A snow-clearing robot needs a nose skin, 40 a year, to keep slush out and carry sensors. From the machine's centre at ground level (x across, y rearward, z up), it covers a front wall at y -623, x ±400, z 195 to 726, and meets side panels with outer faces at x ±676 and edges at y -498, where M5 threads wait at y -520, z 517 and 706; a hitch is clamped through it by M12 bolts at x ±302 z 412, ±272 z 330, and ±288 z 583 and 677, and M25 cable glands pass at x 66 z 540, and x 108 and 153 z 548. Each side has an 84 mm wide radar with a 4 mm locating pin (24 mm from its neck, toward +x on both sides) and a sonar, both looking 30 degrees outboard, and a sonar looking sideways, on 20 mm necks; tyres 456 by 216 turn about y -330, z 228, centred at x ±548.

I fold the nose from one sheet of 2 mm aluminium 5052, which bends well and doesn't rust at its many holes. Four upright folds with 10 mm inside radius give a front, two cut corners and two short returns to the side panels.

The corners are turned 30 degrees, so radar and sonar sit flat and look the right way without brackets. Each corner takes 88 mm off the width, which leaves 91 mm of flat between the folds for the 84 mm radar. A 4.3 mm hole beside the radar's neck takes its pin.

At axle height the tyre would come within 18 mm of the return, and snow would pack there. So the lower edge climbs from z 195 in front to 375 at the corner and 450 at the return, which opens the way to the wheel. The hitch bolts pass through 13.5 mm holes. The sheet is only clamped there, and the wall behind takes the load.

The part in CadQuery (millimetres):

```python
"""Nose panel."""

import math
import cadquery as cq


def cos(angle):
    return math.cos(math.radians(angle))


def tan(angle):
    return math.tan(math.radians(angle))


BOTH = (1, -1)
CLEAR = {4: 4.5, 5: 5.5, 6: 6.6, 8: 9, 10: 11, 12: 13.5, 14: 15.5}  # ISO 273 clearance holes
HALF, FRONT, CORNER_X, CORNER_ANGLE, CORNER_R, SKIN = 676, 625, 588, 30, 10, 2
CORNER_Y = FRONT - (HALF - CORNER_X) * tan(CORNER_ANGLE)
WAIST_Z, CHIN_Z, CHIN_X, RETURN_Y = 726, 195, 400, 500
JAW_Z = 375
CHEEK_Z = 432
SKIRT_Z = 450
RADAR_Z = 668
SONAR_Z = 562
SIDE_SONAR_Y = -540
PEG_OFF = 24
PEG_HOLE = 4.3
NECK = 20
GLAND = 25
TUB_Z = 502
SPONSON_LIP = 28
FRAME_H = 40
FRAME_Z = WAIST_Z - FRAME_H / 2
TOP_BAR_Z = 630
PAD_X = 288
PAD_BOLTS = 94
WING_BOLTS = [(302, 412), (272, 330)]
BOX_X = 130
BOX_Z = 510
BOX_ENTRY = [(-64, 30), (-22, 38), (23, 38)]


def mirrored(points):
    return [(-x, y) for x, y in reversed(points)]


def plan(inset):
    """The left half of the nose seen from above: where its cut corner begins and ends."""
    x = CORNER_X - inset * tan(CORNER_ANGLE / 2)
    return [(x, inset - FRONT), (HALF - inset, inset - FRONT + (HALF - inset - x) * tan(CORNER_ANGLE))]


LIP_Z = TUB_Z + SPONSON_LIP - 13
RETURN_SCREWS_AT = [(RETURN_Y + 20, FRAME_Z), (RETURN_Y + 20, LIP_Z)]
HITCH_BOLTS_AT = [(side * x, z) for side in BOTH for x, z in (*WING_BOLTS, *((PAD_X, TOP_BAR_Z + way * PAD_BOLTS / 2) for way in BOTH))]
NOSE_GLANDS = [(BOX_X + x, BOX_Z + z) for x, z in BOX_ENTRY]


def block(inset, radius):
    """The nose as a solid block, set in from its outer face, with its folds rounded."""
    half = [*plan(inset), (HALF - inset, -RETURN_Y)]
    return (
        cq.Workplane("XY", origin=(0, 0, CHIN_Z))
        .polyline([*mirrored(half), *half])
        .close()
        .extrude(WAIST_Z - CHIN_Z)
        .edges("|Z and (not >Y)")
        .fillet(radius)
    )


first, second = [(CORNER_R + SKIN) * tan(angle / 2) for angle in (CORNER_ANGLE, 90 - CORNER_ANGLE)]
reach = (HALF - CORNER_X) / cos(CORNER_ANGLE) / 2

nose = block(0, CORNER_R + SKIN).cut(block(SKIN, CORNER_R))

for side in BOTH:  # the lower edge climbs over front, corner and return to the wheel arch
    corner = cq.Plane(
        origin=(side * (HALF + CORNER_X) / 2, -(FRONT + CORNER_Y) / 2, 0),
        xDir=(1, side * tan(CORNER_ANGLE), 0),
        normal=(side * tan(CORNER_ANGLE), -1, 0),
    )
    jaw = [(CHIN_X, CHIN_Z), (CORNER_X - first, JAW_Z), (HALF + 9, JAW_Z), (HALF + 9, CHIN_Z)]
    cheek = [(first - reach, JAW_Z), (reach - second, CHEEK_Z), (3 * reach, CHEEK_Z), (3 * reach, JAW_Z)]
    sensors = [(0, RADAR_Z), (-side * 12, SONAR_Z)]
    nose = (
        nose
        .cut(cq.Workplane("XZ").polyline([(side * x, z) for x, z in jaw]).close().extrude(FRONT + 1))
        .cut(cq.Workplane(corner).polyline([(side * x, z) for x, z in cheek]).close().extrude(100, both=True))
        .cut(cq.Workplane(corner).pushPoints(sensors).circle((NECK + 0.5) / 2).extrude(-SKIN))
        .cut(cq.Workplane(corner).center(PEG_OFF, RADAR_Z).circle(PEG_HOLE / 2).extrude(-SKIN))
    )

skirt = [(second - CORNER_Y, CHEEK_Z), (-RETURN_Y, SKIRT_Z), (-RETURN_Y, CHEEK_Z)]
nose = nose.cut(cq.Workplane("YZ").polyline(skirt).close().extrude(HALF + 1, both=True))

# holes through the front
front = cq.Workplane("XZ", origin=(0, -FRONT, 0))
nose = nose.cut(front.pushPoints(HITCH_BOLTS_AT).circle(CLEAR[12] / 2).extrude(-SKIN))
nose = nose.cut(front.pushPoints(NOSE_GLANDS).circle((GLAND + 0.5) / 2).extrude(-SKIN))

# holes through both returns
flanks = cq.Workplane("YZ")
nose = nose.cut(flanks.pushPoints(mirrored(RETURN_SCREWS_AT)).circle(CLEAR[5] / 2).extrude(HALF + 1, both=True))
nose = nose.cut(flanks.pushPoints([(SIDE_SONAR_Y, SONAR_Z)]).circle((NECK + 0.5) / 2).extrude(HALF + 1, both=True))

result = nose
```
